A gear motor steers a drive wheel by rolling this pinion round a fixed gear. The gear has 82 teeth, module 2, 20° pressure angle, and the centre distance is 100 mm.

Take the end of the motor's bearing nose as zero. The gear's teeth run from 9 to 27 mm above it, and a steel plate closes the space at 27. The motor shaft is 14 mm in diameter and ends at 25. It has a 5 mm parallel key from 3 to 23.

Torque at the pinion is 14 N m rated and 28 N m peak, in both directions, with frequent reversals at low speed. Some backlash is fine, but the pinion mustn't creep along the shaft. It works in a dusty but dry housing with greased teeth. Yearly need: 80.

A centre distance of 100 mm with 82 teeth at module 2 leaves 18 teeth, 36 mm pitch diameter. Peak torque gives 28 / 0.018 = 1,560 N at the teeth. Over a 16 mm face that is 1,560 / (16 × 2 × 0.31) = 157 MPa at the root. It reverses often, so I use 42CrMo4, turned, hobbed and blackened.

The teeth stand from 9 to 25 mm, inside the gear's width and 2 mm short of the plate. Below them is a hub 8 mm high and 26 mm across. That is smaller than the 31 mm root circle, so the hob runs out freely over it.

The bore is 14 mm with a broached 5 mm keyway, placed under a tooth where the metal is thickest. An M4 set screw in the hub, a quarter turn from the key, stops creep. Teeth are 0.15 mm thin for backlash.

CAD program (FreeCAD, mm):

```python
"""Steering pinion. z = 0 is the hub's underside, 1 mm above the end of the motor's nose."""

import math
import FreeCAD as App
import Part
from FreeCAD import Vector

UP = Vector(0, 0, 1)
FAR = Vector(0, 1, 0)
SIDES = (-1, 1)


def sin(degrees):
    return math.sin(math.radians(degrees))


def cos(degrees):
    return math.cos(math.radians(degrees))


def polar(radius, degrees):
    return Vector(radius * cos(degrees), radius * sin(degrees), 0)


MODULE = 2
PINION_TEETH = 18
BACKLASH = 0.15
PINION_HUB_D = 26
PINION_HUB_H = 8
PINION_FACE = 16
PINION_BORE = 14
KEY_W = 5
KEY_TOP = 9.3


def gear_outline(teeth):
    """Involute teeth, 20 degrees, the first on +x."""
    pitch = MODULE * teeth / 2
    base, tip, root = pitch * cos(20), pitch + MODULE, pitch - 1.25 * MODULE
    involute = lambda r: math.tan(math.acos(base / r)) - math.acos(base / r)
    half = lambda r: math.degrees((math.pi * MODULE / 2 - BACKLASH) / 2 / pitch + involute(pitch) - involute(max(r, base)))
    flank = [max(base, root), (max(base, root) + tip) / 2, tip]
    edges = []
    for k in range(teeth):
        a = 360 * k / teeth
        for side in SIDES:
            edges.append(Part.Arc(*[polar(r, a + side * half(r)) for r in flank]).toShape())
            if base > root:
                edges.append(Part.LineSegment(polar(root, a + side * half(root)), polar(base, a + side * half(base))).toShape())
        edges.append(Part.Arc(*[polar(tip, a + s * half(tip)) for s in (-1, 0, 1)]).toShape())
        edges.append(Part.Arc(*[polar(root, a + b) for b in (half(root), 180 / teeth, 360 / teeth - half(root))]).toShape())
    return Part.Face(Part.Wire(Part.sortEdges(edges)[0]))


pinion = gear_outline(PINION_TEETH).translated(UP * PINION_HUB_H).extrude(UP * PINION_FACE)
pinion = pinion.fuse(Part.makeCylinder(PINION_HUB_D / 2, PINION_HUB_H)).removeSplitter()
pinion = pinion.cut(Part.makeCylinder(PINION_BORE / 2, PINION_HUB_H + PINION_FACE))
pinion = pinion.cut(Part.makeBox(KEY_TOP, KEY_W, PINION_HUB_H + PINION_FACE, Vector(0, -KEY_W / 2, 0)))  # DIN 6885 keyway
pinion = pinion.cut(Part.makeCylinder(4 / 2, PINION_HUB_D / 2 + 1, Vector(0, 0, PINION_HUB_H / 2), FAR))  # M4

result = pinion.removeSplitter()
Part.show(result)
```
